A control box of about 12 kg hangs on a tug's mast between two upright tubes of 30 mm diameter, 600 mm apart between axes. Design the cross piece that holds the box's two lower screws. These are M6, 165 mm to each side of the middle, and come from the front through 2.5 mm of box wall and washer with 10 mm of length. The box's flat back lies 3 mm ahead of the plane through the tubes' axes and must bear on the piece. Two more screws hold the box higher up. Knocks reach 3 g in any direction. The tubes are weldable steel, and 120 masts are built a year.

Knocks fore and aft bend the strip most, since a flat strip is weakest that way. At 3 g, a quarter of the box is 12 × 29.4 / 4 = 88 N on each screw, 120 mm from the tube. That bends the strip with 10.6 N m; at 30 × 6 mm, less the 6 mm hole, the stress is 74 MPa, even if the ends are taken as hinged.

The 6 mm also sets the place and the threads. Centred on the tubes' axes, the strip's front face lies 3 mm ahead, just where the box's back needs it. The M6 holes are tapped right through, and the screws use the full 6 mm, so no nuts are needed behind.

The strip is 570 mm long, the distance between the tubes, and meets them at their widest point, where both faces can be welded. It is S235, cut by laser, with no folds.

The part in CadQuery (millimetres):

```python
"""Mast strap, lying on its back face: z = 0 is 3 mm behind the tubes' axes, z points forward and y up."""

import cadquery as cq

MAST_X = 300
PLATE = 6
MAST_D = 30
STRAP_Z = 1298
STRAP_H = 30
BOX_Z = 1455
BOX_BOLTS = [(x, z) for x in (-165, 165) for z in (STRAP_Z - BOX_Z, 153)]

strap = (
    cq.Workplane("XY")
    .rect(2 * MAST_X - MAST_D, STRAP_H)
    .extrude(PLATE)
    .pushPoints([(x, 0) for x, z in BOX_BOLTS if z < 0])
    .circle(6 / 2)  # M6
    .cutThruAll()
)

result = strap
```
